Load-carrying tub of a tracked pool robot; 30,000 a year. Datum: floor under front axle, x across, y rearward, z up, mm; sides alike.

- M10 stub axles, y/z 0/86.5 (shoulder x 139) and 307.3/86.5 (30 × 2.5 washer under shoulder, 4 rearward take-up). Tracks pull them together with 48 N; landings put 300 N on each rear axle at x 174.
- Brush axis −53.4/46.2: 20 mm bush; its plate's 2.9 screw −72.8/41.4. Idler pin, 6 mm: −34.3/60.6. Gear-cover screws at x 141: −6.4/48.5, −38.3/90.8.
- Brush support on front face y 14: screws z 27/76, pegs z 62/86.
- Shell: foam-sealed rim 2.7 below z 156.5 (rear 118, front 146.6); screws x 144, y 56/176/253, into bosses that end at z 146.
- Side-panel screws at x 143: 143/133, 219/69.
- Bottom cover, which includes the rear wall: opening 260 wide from y 186 to the rear end and up through it; screws x/y 45/192, 124/203, 124/272, 124/338.
- Inlet 140 × 28 at y 122; basket stands at z 20.
- Tracks start at x 153.6.
- Floats: x 100.4 to 120, y 34 to 180, standing at z 60; a wing in front reaches in to x 52.
- Holes for leads: front wall x/z 0/46.2 (20.5 mm) and 121.5/124 (13.5 mm); side walls y/z 208/104 (11 mm).
- Deflector strip under the floor: 4 mm holes at y 152, x 30/90.

Many fixed points and one hard landing call for a single stiff piece. I mould it in PC-ABS, which stays tough in a knock, with a 4 mm floor. The core leaves upward; slides in front and at the sides form the bosses.

The rear axle decides the side wall. 300 N at x 174 acts 37 mm outside the washer's seat, so 11 N·m goes into a 3 mm wall. A ring 46 mm across, standing out to x 149, and twelve tapering 3 mm ribs out to a radius of 64 mm spread it. The take-up slot runs through the middle of that ring.

The front axles sit in ears beside the brushes, which would bend under the tracks' pull. A 2.8 mm shelf from ear to ear and a gusset under each end brace them and the front wall.

The inlet gets a collar up to z 30, and low ribs carry the basket. A stepped rim round the bottom opening takes the cover.

The model, in FreeCAD:

```python
"""Chassis."""

import math

import FreeCAD as App
import Part
from FreeCAD import Vector

DRAFT = 0.6
SIDES = (-1, 1)
UP = Vector(0, 0, 1)
DOWN = Vector(0, 0, -1)
REAR = Vector(0, 1, 0)
XY = App.Placement()
XZ = App.Placement(Vector(), App.Rotation(Vector(1, 0, 0), 90))
YZ = App.Placement(Vector(), App.Rotation(Vector(1, 1, 1), 120))
PILOT = {2.2: 1.7, 2.9: 2.3, 3.5: 2.7, 4.2: 3.3}  # cored holes for ISO 7049 thread-forming screws
CLEAR = {2.2: 2.5, 2.9: 3.3, 3.5: 3.9, 4.2: 4.6}
TRACK_R, WHEEL_R, BELT = 86.5, 80, 3
TAKE_UP = 4  # slots let the rear axles go back by this, for a track that has grown by another 8 mm
WHEEL_RIBS, STRAIGHT_RIBS = 40, 24
TRACK_PITCH = 2 * math.pi * (WHEEL_R + BELT / 2) / WHEEL_RIBS
AXLE_Z, WHEELBASE = TRACK_R, STRAIGHT_RIBS * TRACK_PITCH
AXLE_THREAD = 10
AXLE_SEAT = 139
AXLE_COLLAR_D = 18.6
WIDE_WASHER = (10.5, 30, 2.5)
AXLE_RING, AXLE_RING_TOP, AXLE_RIB_R = (20, 23), 149, 64  # ring and ribs round each rear axle, on which it is set down
TRAIN_ANGLE, IDLER_REACH, ROLLER_REACH = 217, 43, 66.9
COVER_X = (150.3, 153.3)
COVER_POSTS = (28, 26.5)
COVER_SEAT = 141
IDLER_PIN = (6, 24)
EAR_X = 137.4
PLATE_BUSH = (20, 131)
PLATE_SCREW = (20, -23)


def polar(r, angle):
    return r * math.cos(math.radians(angle)), r * math.sin(math.radians(angle))


def on_train(reach, aside=0):
    """y and z of a place on the line from the front axle to the brush axis."""
    (y, z), (dy, dz) = polar(reach, TRAIN_ANGLE), polar(aside, TRAIN_ANGLE + 90)
    return y + dy, AXLE_Z + z + dz


ROLLER = on_train(ROLLER_REACH)
SUPPORT_SCREWS, SUPPORT_PEGS, SUPPORT_PEG_D = (27, 76), (62, 86), 4.4
TUB_X, FLOOR_Z, TUB_Y = (130, 134), (13, 17), (14, 378)
LAND_Z = 156.5
LAND_NOTCH = (90, 146.6)
LAND_REAR = 118
LAND_R = 78
TAPE_GAP = 2.7
TUB_REAR_TOP, TUB_WALL, EAR_R, COLLAR_TOP = LAND_REAR - TAPE_GAP, 3.8, 32.5, 30
TUB_SIDE = [(351, FLOOR_Z[0]), (378, 38), (378, LAND_Z), (-4, LAND_Z),
            (-50, 139), (-71, 105), (-71, 60), (-62, 30), (-44, FLOOR_Z[0])]  # y, z
LEDGE_Z, SHELL_SCREW_X, SHELL_SCREWS_Y = (143, 146), 144, (56, 176, 253)
HATCH_Y, HATCH_X, HATCH_LAP, HATCH_RIM = 186, 129.9, 11.5, 3.2  # the bottom cover
HATCH_SCREWS = [(45, 192), (124, 203), (124, 272), (124, 338)]
INLET_Y, INLET = 122, (140, 28)
STRIP_Y = 152
STRIP_STUDS = (-90, -30, 30, 90)
FOAM_X, FOAM_Y, FOAM_Z, FOAM_WING = (100.4, 120), (34, 180), (60, 155.6), [(100.4, 98), (52, 42), (52, 34)]
WELL_X, WELL_Y, WELL_TOP, WELL_WALL = 98, (102, 182.3), 125, 4.2  # the walls round the basket
TUB_RIBS = (84, 120, 158, 196, 243), (24, 52, 88, 118)  # y and z of the ribs behind the side panels
SIDE_WAY = (208, 104)
NOSE_LEAD = (121.5, 124)
SIDE_HOLE = 11
NOSE_HOLE = 13.5
MOTOR_HOLE = 20.5
SHELF_Y, SHELF_Z, GUSSET_X, GUSSET_Y, GUSSET_Z, BRACE_T = -12, 102, 90, -10, 71, 2.8
DECK_Z = 161
PANEL_SCREWS = [(143, 133), (219, 69)]
PANEL_SEAT = 143
BASKET_Z = (20, 207)


def lean(length, draft=DRAFT):
    return length * math.tan(math.radians(draft))


def rod(at, way, d, length, draft=0):
    """A round pin from at along way; with draft it narrows toward its end."""
    if draft:
        return Part.makeCone(d / 2, d / 2 - lean(length, draft), length, Vector(*at), way)
    return Part.makeCylinder(d / 2, length, Vector(*at), way)


def brick(x, y, z):
    (x0, x1), (y0, y1), (z0, z1) = sorted(x), sorted(y), sorted(z)
    return Part.makeBox(x1 - x0, y1 - y0, z1 - z0, Vector(x0, y0, z0))


def inward(points, r, inset, z):
    """The outline at height z, moved inward: its points, and for each the centre of the arc that starts there or None.

    r rounds every corner, or each by its own radius.
    """
    corners = list(zip(points, r if isinstance(r, list) else [r] * len(points)))
    if sum(a[0] * b[1] - a[1] * b[0] for a, b in zip(points, [*points[1:], points[0]])) < 0:
        corners.reverse()
    places = [Vector(*point, z) for point, _ in corners]
    ends, centres = [], []
    for i, (_, radius) in enumerate(corners):
        before = places[i] - places[i - 1]
        after = places[(i + 1) % len(places)] - places[i]
        a = Vector(before.y, -before.x, 0).normalize()
        b = Vector(after.y, -after.x, 0).normalize()
        reach = (a + b) * (1 / (1 + a.dot(b)))
        if radius:
            centre = places[i] - reach * radius
            ends += [centre + a * (radius - inset), centre + b * (radius - inset)]
            centres += [centre, None]
        else:
            ends.append(places[i] - reach * inset)
            centres.append(None)
    return ends, centres


def flat(points, centres):
    """A flat face; from a point that has a centre its edge goes on in an arc."""
    edges = []
    for a, b, centre in zip(points, points[1:] + points[:1], centres):
        if centre is None:
            edges.append(Part.LineSegment(a, b).toShape())
        else:
            middle = centre + (a + b - centre * 2).normalize() * (a - centre).Length
            edges.append(Part.Arc(a, middle, b).toShape())
    return Part.Face(Part.Wire(edges))


def drafted(lower, upper):
    """The solid between two outlines with the same corners, made of planes and cones."""
    (below, centres), (above, _) = lower, upper
    faces = [flat(*lower), flat(*upper)]
    for i, centre in enumerate(centres):
        j = (i + 1) % len(centres)
        if centre is None:
            faces.append(Part.Face(Part.makePolygon([below[i], below[j], above[j], above[i], below[i]])))
        else:
            a, b = below[i] - centre, below[j] - centre
            line = Part.LineSegment(below[i], above[i]).toShape()
            faces.append(line.revolve(centre, a.cross(b).normalize(), math.degrees(a.getAngle(b))))
    return Part.makeSolid(Part.makeShell(faces))


def oblong(w, h, at=(0, 0)):
    return [(at[0] + a * w / 2, at[1] + b * h / 2) for a, b in ((-1, -1), (1, -1), (1, 1), (-1, 1))]


def prism(points, start, end, draft=0, r=0, plane=XY):
    """The outline, drawn on the plane, raised from one level to another; with draft it narrows toward the second."""
    lower = inward(points, r, 0, start)
    if draft:
        solid = drafted(lower, inward(points, r, lean(abs(end - start), draft), end))
    else:
        solid = flat(*lower).extrude(Vector(0, 0, end - start))
    return solid.transformed(plane.toMatrix())


def turned(points, at=(0, 0, 0), way=UP):
    """The outline (radius, height) turned about an axis."""
    face = Part.Face(Part.makePolygon([Vector(r, 0, z) for r, z in [*points, points[0]]]))
    solid = face.revolve(Vector(0, 0, 0), Vector(0, 0, 1), 360)
    return solid.transformed(App.Placement(Vector(*at), App.Rotation(UP, way)).toMatrix())


def rib(a, b, root, tip, t=2, plane=XY):
    """A drafted rib from a to b that is t thick at its root."""
    (ax, ay), (bx, by) = a, b
    length = math.hypot(bx - ax, by - ay)
    nx, ny = (ay - by) / length * t / 2, (bx - ax) / length * t / 2
    return prism([(ax - nx, ay - ny), (bx - nx, by - ny), (bx + nx, by + ny), (ax + nx, ay + ny)],
                 root, tip, DRAFT, plane=plane)


def pilot(at, way, size, depth):
    r = PILOT[size] / 2 + 0.05
    return turned([(0, -0.5), (r + 0.4, -0.5), (r + 0.4, 0), (r, 0.4), (r - lean(depth), depth), (0, depth)], at, way)


def both(half):
    """A symmetric outline from its right half."""
    return [*half, *((-x, y) for x, y in half[::-1] if x)]


def tub_room(wider=0):
    """The inside of chassis and bottom cover, which opens upward."""
    (y0, z0), (y1, z1) = TUB_SIDE[:2]
    plan = oblong(2 * (TUB_X[0] + 0.2 + wider + lean(150)),
                  TUB_Y[1] - TUB_Y[0] - 2 * TUB_WALL + 2 * lean(150), (0, sum(TUB_Y) / 2))
    ramp = prism([(y0 - 4.4, z0), (y1 + 10, z0), (y1 + 10, z1 + 13.3)], -150, 150, plane=YZ)
    return prism(plan, FLOOR_Z[1] + 150, FLOOR_Z[1], DRAFT, 3).cut(ramp)


def tub_block():
    """What lies between the side walls, solid; in front the land dips under the touch board's pocket."""
    side = [(TUB_Y[0], FLOOR_Z[0]), *TUB_SIDE[:2], (TUB_Y[1], TUB_REAR_TOP), (TUB_Y[1] - 20, TUB_REAR_TOP),
            (TUB_Y[0] + 20, DECK_Z), (TUB_Y[0], DECK_Z)]
    gap = TAPE_GAP + 0.05
    x, z = LAND_NOTCH
    notch = prism(both([(x, z - gap), (x + 20, z + 20 - gap)]), -40, 0, plane=XZ)
    above = brick((-140, 140), (0, 400), (LAND_Z - gap, 200))
    return prism(side, -TUB_X[0], TUB_X[0], plane=YZ).cut(above).cut(notch)


def hatch():
    """The bottom cover's share of floor and rear wall."""
    return prism(oblong(2 * HATCH_X, 300, (0, HATCH_Y + 150)), FLOOR_Z[0] - 1, LAND_REAR, DRAFT, 3)


def hatch_rim():
    """The rim along floor, slope and rear wall that the bottom cover lies on."""
    layer = tub_room(5).cut(tub_room(9).translated(Vector(0, -HATCH_RIM, HATCH_RIM)))
    opening = oblong(2 * (HATCH_X - HATCH_LAP + lean(110)), 300, (0, HATCH_Y + HATCH_LAP - lean(110) + 150))
    ends = brick((-TUB_X[0] - 2, TUB_X[0] + 2), (WELL_Y[1] - 0.3, 400), (0, TUB_REAR_TOP))
    return layer.common(ends).cut(prism(opening, FLOOR_Z[1] + 110, FLOOR_Z[1] - 1, DRAFT, 4))


def roller_bay():
    """The room between the ears, which opens forward."""
    return prism(oblong(2 * TUB_X[0] + 0.4 + 2 * lean(134), 300, (0, 90)), 120, -TUB_Y[0], DRAFT, plane=XZ)


def inlet_throat():
    return prism(oblong(*INLET, (0, INLET_Y)), FLOOR_Z[0] - 1, COLLAR_TOP + 1, 1, 4)


def cover_posts():
    return [on_train(COVER_POSTS[0], s * COVER_POSTS[1]) for s in SIDES]


def plate_screw():
    y, z = polar(PLATE_SCREW[0], TRAIN_ANGLE + PLATE_SCREW[1])
    return ROLLER[0] + y, ROLLER[1] + z


def rear_axle_seat():
    """Pad, ring and twelve tapering ribs, which spread the axle's moment over the wall."""
    wall, centre, (bore, ring) = TUB_X[1] - 0.5, (WHEELBASE, AXLE_Z, 0), AXLE_RING
    pad, taper = AXLE_SEAT - WIDE_WASHER[2], lean(AXLE_RING_TOP - wall)
    side = [(bore + 1, wall), (AXLE_RIB_R + 1, wall), (AXLE_RIB_R + 1, wall + 3),
            (ring, AXLE_RING_TOP - 0.3), (bore + 1, AXLE_RING_TOP - 0.3)]
    web = rib((bore, 0), (AXLE_RIB_R, 0), wall, AXLE_RING_TOP, 3).common(prism(side, -2, 2, plane=XZ))
    return [turned([(0, wall), (ring + taper, wall), (ring, AXLE_RING_TOP), (bore + taper, AXLE_RING_TOP), (bore, pad), (0, pad)], centre),
            *(web.rotated(Vector(0, 0, 0), UP, angle).translated(Vector(*centre)) for angle in range(0, 360, 30))]


def wall_side(inset, level):
    """The side wall's outline without the ear, up to the crest of the arc about the rear axle."""
    reach, r = LAND_R - TAPE_GAP, 0.8
    crest, height = AXLE_Z + reach, TUB_REAR_TOP + r - AXLE_Z
    corners, _ = inward([*TUB_SIDE[:2], (TUB_Y[1], TUB_REAR_TOP), (WHEELBASE, TUB_REAR_TOP), (WHEELBASE, crest),
                         (TUB_SIDE[3][0], crest), *TUB_SIDE[3:]], 0, inset, level)
    axle = Vector(WHEELBASE, AXLE_Z, level)
    centre = axle + Vector(math.sqrt((reach + r) ** 2 - height ** 2), height, 0)
    points = [*corners[:3],
              centre - Vector(0, r + inset, 0),
              axle + (centre - axle) * ((reach - inset) / (reach + r)),
              axle + Vector(0, reach - inset, 0),
              *corners[5:]]
    return points, [None] * 3 + [centre, axle] + [None] * (len(corners) - 4)


def side_wall():
    """The right-hand wall with its bosses, with the robot's y and z as its x and y."""
    inner, outer = TUB_X
    top = LAND_Z - TAPE_GAP
    wall = drafted(wall_side(0, inner), wall_side(lean(outer - inner, 1), outer))
    wall = wall.cut(prism(oblong(600, 20, (150, top - lean(outer + 1 - inner, 1) + 10)), outer + 1, inner - 1, 1))
    wall = wall.fuse(rod((*ROLLER, inner), UP, 2 * (EAR_R + 0.2), outer - inner, 1)).removeSplitter()

    bosses = [turned([(EAR_R - 2.6, outer - 1), (EAR_R - 0.4, outer - 1), (EAR_R - 0.5, EAR_X), (EAR_R - 2.5, EAR_X)], (*ROLLER, 0)),
              rod((*on_train(IDLER_REACH), outer), UP, 13.2, EAR_X - outer, DRAFT),
              rod((*plate_screw(), outer), UP, 6.6, 2),
              rod((0, AXLE_Z, outer), UP, AXLE_COLLAR_D, AXLE_SEAT - outer, DRAFT)]
    for angle in range(0, 360, 60):
        (ay, az), (by, bz) = polar(7, angle), polar(28, angle)
        bosses.append(rib((ay, AXLE_Z + az), (by, AXLE_Z + bz), outer - 0.5, EAR_X, 2.8))
    bosses += rear_axle_seat()
    ys, zs = TUB_RIBS
    bosses += [rib((y, zs[0] - 4), (y, zs[-1] + 4), outer - 0.5, PANEL_SEAT, 2.4) for y in ys]
    bosses += [rib((ys[0], z), (ys[-1], z), outer - 0.5, AXLE_SEAT, 2.4) for z in zs]
    bosses += [rod((*at, outer), UP, 8, COVER_SEAT - outer, DRAFT) for at in cover_posts()]
    bosses += [rod((*at, outer), UP, 8, PANEL_SEAT - outer, DRAFT) for at in PANEL_SCREWS]
    for y in SHELL_SCREWS_Y:
        bosses.append(prism(oblong(16, LEDGE_Z[1] - LEDGE_Z[0] + 0.2, (y, sum(LEDGE_Z) / 2)),
                            outer - 0.5, SHELL_SCREW_X + 6.5, DRAFT))
        for s in SIDES:
            side = [(LEDGE_Z[0] + 1, outer - 0.5), (LEDGE_Z[0] + 1, SHELL_SCREW_X + 5), (LEDGE_Z[0] - 16, outer - 0.5)]
            gusset = prism(side, y + s * 6.6 - 2, y + s * 6.6 + 2, plane=YZ)
            bosses.append(gusset.common(prism(oblong(2, 60, (y + s * 6.6, LEDGE_Z[0])), outer - 0.5, 160, DRAFT)))
    wall = wall.fuse(bosses).removeSplitter()

    hole = AXLE_THREAD + 0.2
    holes = [rod((*ROLLER, inner - 1), UP, PLATE_BUSH[0] + 0.3, 6),
             rod((*ROLLER, outer), DOWN, PLATE_BUSH[0] + 1.1, 0.4, 45),
             rod((*on_train(IDLER_REACH), COVER_X[0] + 6 - IDLER_PIN[1]), UP, IDLER_PIN[0] + 0.05, 12),
             rod((0, AXLE_Z, inner - 1), UP, hole, 12),
             rod((*SIDE_WAY, inner - 1), UP, SIDE_HOLE, 8),
             prism(oblong(hole + 0.1 + TAKE_UP, hole + 0.1, (WHEELBASE + TAKE_UP / 2, AXLE_Z)), AXLE_SEAT - 2, inner, DRAFT, 3)]
    holes += [pilot((*at, COVER_SEAT), DOWN, 3.5, 12) for at in cover_posts()]
    holes += [pilot((*at, PANEL_SEAT), DOWN, 3.5, 14) for at in PANEL_SCREWS]
    holes.append(pilot((*plate_screw(), outer + 2), DOWN, 2.9, 7))
    return wall.cut(holes)


def ledge_holes():
    """Slots for the shell's screws, open toward the side."""
    slots = []
    for s in SIDES:
        for y in SHELL_SCREWS_Y:
            points = [(s * (SHELL_SCREW_X + dx), y + t * (CLEAR[4.2] / 2 + wider))
                      for dx, t, wider in ((-2.6, -1, 0), (8, -1, 0.15), (8, 1, 0.15), (-2.6, 1, 0))]
            slots.append(prism(points, LEDGE_Z[0] - 0.3, LEDGE_Z[1] + 1, r=[2, 0, 0, 2]))
    return slots


def front_braces():
    """Shelf and gussets, which narrow forward."""
    root, wall = TUB_Y[0] + 0.5, sum(TUB_X) / 2
    shelf, strip = (rib((-wall, z), (wall, z), -root, -y, BRACE_T, XZ) for y, z in ((SHELF_Y, SHELF_Z), (GUSSET_Y, GUSSET_Z)))
    plan = [(GUSSET_X, root), (TUB_X[0] - 2, GUSSET_Y), (wall, GUSSET_Y), (wall, root)]
    gusset = strip.common(prism(plan, GUSSET_Z - BRACE_T, GUSSET_Z + BRACE_T))
    return [shelf, gusset, gusset.mirror(Vector(0, 0, 0), Vector(1, 0, 0))]


under, floor = FLOOR_Z
wall = side_wall()
walls = [side.transformed(YZ.toMatrix()) for side in (wall, wall.mirror(Vector(0, 0, 0), UP))]
(foam_in, foam_out), (foam_front, foam_rear) = FOAM_X, FOAM_Y

tub = tub_block().fuse(walls).removeSplitter()
tub = tub.cut(tub_room()).cut(roller_bay())
tub = tub.fuse(front_braces()).removeSplitter()

# the opening for the bottom cover, with its rim and screw bosses
tub = tub.fuse(hatch_rim()).removeSplitter()
tub = tub.cut(hatch().cut(tub_room(5).translated(Vector(0, -0.2, 0))))
tub = tub.fuse([rod((*at, floor + 1), UP, 8.2, 12, DRAFT) for at in both(HATCH_SCREWS)]).removeSplitter()
tub = tub.cut([pilot((*at, floor), UP, 3.5, 10.5) for at in both(HATCH_SCREWS)])

# suction inlet with its collar, ribs that carry the basket, and its well
tub = tub.fuse(prism(oblong(INLET[0] + 4.6, INLET[1] + 4.6, (0, INLET_Y)), under + 1, COLLAR_TOP, DRAFT, 6)).removeSplitter()
tub = tub.cut(inlet_throat())
ribs = [rib(a, b, floor - 0.5, BASKET_Z[0])
        for a, b in (((-82, 108), (-82, 160)), ((82, 108), (82, 160)), ((-34, 62), (34, 62)))]
corners = both([(WELL_X, WELL_Y[0]), (WELL_X, WELL_Y[1] + WELL_WALL / 2)])
ribs += [rib(a, b, floor - 0.5, WELL_TOP, WELL_WALL)
         for a, b in (corners[:2], corners[2:], ((-WELL_X, WELL_Y[1]), (WELL_X, WELL_Y[1])))]

# ribs under and round the floats
under_float = [((110, 50), (110, foam_rear - 10)), ((FOAM_WING[1][0] + 6, foam_front + 5), (98, foam_front + 5))]
round_float = [((foam_out, foam_front + 10), (foam_out, foam_rear - 10)), FOAM_WING[1:],
               *(((foam_in + 3, y), (foam_out - 2, y)) for y in FOAM_Y)]
for s in SIDES:
    for lines, top in ((under_float, FOAM_Z[0]), (round_float, FOAM_Z[0] + 10)):
        ribs += [rib((s * ax, ay), (s * bx, by), floor - 0.5, top, 2.8) for (ax, ay), (bx, by) in lines]
tub = tub.fuse(ribs).removeSplitter()
tub = tub.cut([rod((x, STRIP_Y, under - 1), UP, 4, 6) for x in STRIP_STUDS] + ledge_holes())

# front wall: the roller support's screws and pegs, and grommets for the leads
holes = [rod((0, TUB_Y[0] - 1, z), REAR, d, 6)
         for d, levels in ((CLEAR[4.2], SUPPORT_SCREWS), (SUPPORT_PEG_D + 0.1, SUPPORT_PEGS)) for z in levels]
holes += [rod((x, TUB_Y[0] - 1, z), REAR, d, 6, DRAFT)
          for x, z, d in ((0, ROLLER[1], MOTOR_HOLE), *((*at, NOSE_HOLE) for at in both([NOSE_LEAD])))]
tub = tub.cut(holes)

result = tub.removeSplitter()
Part.show(result)
```
